Rain and dust must stay out of the tower from which a gear lever rises, and oil splash must stay in. The tower's head is a ball of 25.5 mm radius about the lever's pivot, with a 36 mm opening at its top. The lever is 14 mm thick and leans up to 19.3 degrees each way, and the seal has to cover the opening in every position. It works outdoors from -20 to 50 °C and must go on by hand over the lever's end; each machine has two, so 400 a year are needed.

A bellows would fold and crack at every change. A cap that moves with the lever and slides over the ball only has to stretch a little. I mould it in chloroprene, which stands both oil splash and weather.

The opening's edge lies 45 degrees from the tower's axis. The cap reaches 70 degrees from the lever's, so at full lean its high side still stands at 50.7 degrees and overlaps the edge by about 2.5 mm.

The rim is made 1.3 mm smaller in radius than the ball, so it wipes. Higher up the cap stands 0.75 to 1.5 mm clear, which keeps friction low. The neck's bore is 13 mm and grips the 14 mm lever over about 8 mm.

The wall is 3 mm. The inside is widest at the rim, so the cap pulls straight off its core.

The model, in build123d:

```python
"""Lever boot. Its rim is stretched over the tower's head, and its neck grips the lever."""

import math
from build123d import *

def polar(radius, angle, centre=(0, 0)):
    return centre[0] + radius * math.cos(math.radians(angle)), centre[1] + radius * math.sin(math.radians(angle))


LEVER_D = 14
TOWER_HEAD_R = 25.5
BOOT_T, BOOT_ANGLE, BOOT_NECK_D, BOOT_TOP = 3, 70, 20, 35  # a rubber cap on each lever rides on the head, and covers its bore in every gear
BOOT_LIP, BOOT_GRIP, BOOT_CLEAR = 1.3, 0.5, (0.75, 1.5)  # how far its rim and its neck are stretched, and the room under its crown

bore, rim = LEVER_D / 2 - BOOT_GRIP, 90 - BOOT_ANGLE
inside, outside = ([polar(TOWER_HEAD_R + wall + room, angle) for room, angle in zip((-BOOT_LIP, *BOOT_CLEAR), (rim, 45, top))] for wall, top in ((0, 75), (BOOT_T, 70)))
with BuildPart() as boot:
    with BuildSketch(Plane.XZ):
        with BuildLine():
            ThreePointArc(*inside)
            Polyline(inside[2], (bore, inside[2][1] + 1), (bore, BOOT_TOP), (BOOT_NECK_D / 2 - 1, BOOT_TOP), outside[2])
            ThreePointArc(*outside)
            Line(outside[0], inside[0])
        make_face()
    revolve(axis=Axis.Z)

result = boot.part
```
